Three idler gears share the load in a reducer that takes 70 N m from a servo motor. With 120 reducers a year, that makes 360 gears.

Each one meshes with an 18-tooth sun and a fixed internal ring of 90 teeth, module 1.5, pressure angle 20°. Its axis lies 40.5 mm from the sun's. It turns on a drawn-cup needle bearing, 26 mm outside and 30 long, pressed into the gear. A hardened thrust washer stands at each side; the washers' faces are 31 mm apart.

Both meshes carry 1.73 kN, so every tooth is bent one way by the sun and the other way by the ring. Speed on the pin reaches 833 rpm at the motor's top speed of 2,000 rpm, and the drive reverses with each stroke. Grease lubrication. Our shop can hob teeth and grind bores, but it cannot grind flanks.

A centre distance of 40.5 mm at module 1.5 gives 36 teeth, which also fits the ring: 18 + 2 × 36 = 90.

Each tooth carries 1,730 / 30.8 = 56 N per millimetre of width and is bent both ways in each turn. That calls for a hard flank on a tough core, so the gear is hobbed in 16MnCr5 and case-hardened. The flanks stay as hardened. The teeth are thinned by 0.04 mm to leave backlash for the small errors that this brings.

The width is 30.8 mm, which leaves 0.2 mm of float between the washers. The bore is ground after hardening to 25.98 mm, because a drawn cup takes its roundness and its grip from the bore. Between bore and tooth roots there are 12 mm of steel, so the rim stays stiff under the two opposite meshes. Chamfers of 0.5 mm lead the cup in.

CAD program (CadQuery, mm):

```python
"""Planet gear."""

import math
import cadquery as cq

PRESS = 0.02  # of the needle bearing's cup in the bore
EDGE = 0.5
MODULE = 1.5
PLANET_TEETH = 36
BACKLASH = 0.04
PLANET_W = 30.8
NEEDLE_D = 26
PLANET_BORE = NEEDLE_D - PRESS  # N6 for a drawn cup


def polar(r, angle):
    return r * math.cos(math.radians(angle)), r * math.sin(math.radians(angle))


def gear_outline(teeth, tip=1.0, root=1.25, thin=BACKLASH):
    """Involute teeth of 20 degrees, one of them on +x; tip and root are in modules from the pitch circle."""
    pitch_r = MODULE * teeth / 2
    base_r, tip_r, root_r = pitch_r * math.cos(math.radians(20)), pitch_r + tip * MODULE, pitch_r - root * MODULE
    involute = lambda r: math.sqrt(max((r / base_r) ** 2 - 1, 0)) - math.acos(min(base_r / r, 1))
    half = lambda r: math.degrees((math.pi * MODULE / 2 - thin) / (2 * pitch_r) + involute(pitch_r) - involute(r))
    low = max(base_r, root_r)
    radii = [low + (tip_r - low) * k / 4 for k in range(5)]
    outline = cq.Workplane("XY").moveTo(*polar(min(root_r, low), -half(low)))
    for middle in [360 * k / teeth for k in range(teeth)]:
        if root_r < low:
            outline = outline.lineTo(*polar(low, middle - half(low)))
        outline = (
            outline.spline([polar(r, middle - half(r)) for r in radii[1:]], includeCurrent=True)
            .threePointArc(polar(tip_r, middle), polar(tip_r, middle + half(tip_r)))
            .spline([polar(r, middle + half(r)) for r in radii[-2::-1]], includeCurrent=True)
        )
        if root_r < low:
            outline = outline.lineTo(*polar(root_r, middle + half(low)))
        outline = outline.threePointArc(
            polar(root_r, middle + 180 / teeth), polar(root_r, middle + 360 / teeth - half(low))
        )
    return outline.close()


result = (
    gear_outline(PLANET_TEETH)
    .extrude(PLANET_W)
    .faces(">Z")
    .workplane(origin=(0, 0, PLANET_W))
    .hole(PLANET_BORE)
    .edges("%CIRCLE")
    .filter(lambda e: e.radius() < NEEDLE_D / 2 + 1)
    .chamfer(EDGE)
)
```
